The lower half of a survey drone's removable nose encloses the front of the battery and carries a camera deck that, with 0.8 kg aboard, pulls down with about 80 N in a hard landing. In x forward and z up from the wing's root leading edge at boom height, it joins the upper half at z -30 and starts at x 75.6 round a 4 mm frame, where the body is 129 mm wide and reaches z -106; it ends at x 321 against an 18 mm round bush centred on z -30. The battery fills y ±38 down to z -74 as far as x 190, its equally wide floor goes down to z -77 as far as x 120, and the strap round both, at x 90 to 110, reaches y ±39.2 and z -78.2, the deck lies at z -44, the camera's lens, with 30 mm of glass, looks down at x 224 and ends at z -79, M3 latch screws enter each side at x 81, z -75, and a strap inside each wall at x 122 ties the halves together. Make 150 a year for outdoor use.

This is a smooth, closed bowl about 76 mm deep, so I vacuum form it from ASA in a female tool and trim it with a router. The finished wall is 1.3 mm. The bonded deck and frame stiffen it and spread the 80 N over long glue lines.

The joint at z -30 runs through the centre of the tip, so each half forms without an undercut. The side walls also lean in by 2° for release. From the body's outline at the seam the shell tapers to the round bush, and it clears the battery all the way.

A 36 mm window is cut below the lens, larger than its 30 mm glass. Two 3.4 mm holes pass the latch screws into the blocks behind. A 2.6 mm hole on each side, 9 mm below the joint, takes a small tapping screw into the strap.

CAD program (CadQuery, mm):

```python
"""Lower nose."""

from math import cos, pi, radians, sin, tan
import cadquery as cq

SIDES = (-1, 1)  # right, left
NOSE_WALL = 1.3
RIM, SKIRT = 0.09, 4  # half the glue line between two shells; how far a loft runs past its parting
PARTING, NOSE_PARTING = -8, -30
SEAM_X = 75
SEAM_GAP = 0.6
NOSE_END = 321
POD = [(-292, 22.5, -2, -48), (-255, 28.5, 12, -53), (-215, 37, 28, -61), (-170, 48, 42, -75), (-120, 58, 51, -90),
       (-68, 64, 55, -102), (-16, 66, 55.5, -107), (36, 66, 53, -108), (88, 64.5, 48, -105)]
NOSE = [(68, 64.5, 50, -106.5), (110, 63, 46, -104.5), (152, 60, 40, -101), (194, 55, 31.5, -95), (232, 48.5, 21.5, -87), (264, 41, 10.5, -77.5),
        (289, 32, -0.5, -66.5), (306, 23, -10, -55.5), (317, 14, -17.5, -45), (324, 5.5, -24.5, -35.5)]
POD_FULLNESS, NOSE_FULLNESS = 2.5, 2.15  # lower half: 2 is an ellipse
CAMERA_X = 224
WINDOW_D = 36
STRAP_SCREW_X = 122
STRAP_SCREW_DZ = 9
SIDE_LATCH_Z, SIDE_LATCH = -75, (62, 48, 17)  # middle, length, width
LATCH_SCREW_X = 81


def rod(start, end, d):
    """A round tool from one point to another."""
    way = end - start
    return cq.Workplane(obj=cq.Solid.makeCylinder(d / 2, way.Length, start, way))


def pierce(solid, start, way):
    """Where a ray first meets a solid, and the outward normal there."""
    ray = cq.Edge.makeLine(start, start + way * 200)
    hits = [cq.Vector(*v.toTuple()) for v in ray.intersect(solid).Vertices()]
    point = min(hits, key=lambda hit: (hit - start).Length)
    normal = solid.facesIntersectedByLine(start, way)[0].normalAt(point)
    return point, normal if normal.dot(way) < 0 else normal * -1


def inset(grid, wall):
    """Sections (x, y, height) moved in by a wall's thickness, each within its own plane."""
    grid = [[cq.Vector(*p) for p in row] for row in grid]
    rows = []
    for i, row in enumerate(grid):
        before, after = grid[max(i - 1, 0)], grid[min(i + 1, len(grid) - 1)]
        normals = [(row[min(j + 1, len(row) - 1)] - row[max(j - 1, 0)]).cross(after[j] - before[j]).normalized() for j in range(len(row))]
        inward = -1 if normals[len(row) // 2].z > 0 else 1
        flat = [cq.Vector(0, n.y, n.z) for n in normals]
        rows.append([p + n * (inward * wall / n.dot(n)) for p, n in zip(row, flat)])
    return rows


def smooth(rows, steps=3):
    """More rows between the given ones, on a Catmull-Rom curve: a loft through few sections ripples."""
    def beyond(a, b, c):
        return [3 * p - 3 * q + r for p, q, r in zip(a, b, c)]
    padded = [beyond(*rows[:3]), *rows, beyond(*rows[:-4:-1])]
    return [[b + t * (c - a + t * (2 * a - 5 * b + 4 * c - d + t * (3 * (b - c) + d - a))) / 2 for a, b, c, d in zip(*padded[k:k + 4])]
            for k in range(len(rows) - 1) for t in (i / steps for i in range(steps))] + [rows[-1]]


def oval(x, half, height, fullness):
    """Half a superellipse across x, whose sides lean in by 2 degrees of draft."""
    points = []
    for k in range(17):
        c, s = cos(k * pi / 16), sin(k * pi / 16)
        r = (abs(c) ** fullness + s ** fullness) ** (-1 / fullness)
        points.append((x, (half - height * r * s * tan(radians(2))) * r * c, height * r * s))
    return points


def half_body(sections, fullness, level, wall=0):
    """The solid through a table of sections, below the parting at z = level."""
    grid = [oval(x, half, level - bottom, fullness) for x, half, top, bottom in smooth(sections)]
    wires = []
    for row in inset(grid, wall):
        points = [cq.Vector(p.x, p.y, level - p.z) for p in row]
        feet = [cq.Vector(p.x, p.y, level + SKIRT + wall) for p in (points[-1], points[0])]
        corners = [points[-1], *feet, points[0]]
        wires.append(cq.Wire.assembleEdges([
            cq.Edge.makeSpline(points, parameters=list(range(len(points)))),
            *[cq.Edge.makeLine(a, b) for a, b in zip(corners, corners[1:])],
        ]))
    return cq.Solid.makeLoft(wires)


pod = half_body(POD, POD_FULLNESS, PARTING)
nose = half_body(NOSE, NOSE_FULLNESS, NOSE_PARTING)
cavity = half_body(NOSE, NOSE_FULLNESS, NOSE_PARTING, NOSE_WALL)


def latch_screw(side):
    """Where a latch's screw meets the nose, and the direction out along the screw."""
    seat, out = pierce(pod, cq.Vector(SIDE_LATCH[0], side * 100, SIDE_LATCH_Z), cq.Vector(0, -side, 0))
    along = (cq.Vector(1, 0, 0) - out * out.x).normalized()
    above = seat + along * ((LATCH_SCREW_X - seat.x) / along.x) + out * 10
    return pierce(nose, above, out * -1)[0], out


def strap_screw(side):
    """Where a side screw meets the nose."""
    start = cq.Vector(STRAP_SCREW_X, side * 100, NOSE_PARTING - STRAP_SCREW_DZ)
    return pierce(nose, start, cq.Vector(0, -side, 0))[0]


bounds = (
    cq.Workplane("XY", origin=(SEAM_X + SEAM_GAP, 0, -200))
    .box(NOSE_END - SEAM_X - SEAM_GAP, 200, 200 + NOSE_PARTING - RIM, centered=(False, True, False))
)
window = cq.Workplane("XY").center(CAMERA_X, 0).circle(WINDOW_D / 2).extrude(150, both=True)

shell = cq.Workplane(obj=nose).intersect(bounds).cut(cq.Workplane(obj=cavity)).cut(window)
for s in SIDES:
    point = strap_screw(s)
    shell = shell.cut(rod(point + cq.Vector(0, s * 2, 0), point - cq.Vector(0, s * 4, 0), 2.6))
for s in SIDES:
    point, out = latch_screw(s)
    shell = shell.cut(rod(point + out * 2, point - out * 4, 3.4))

result = shell
```
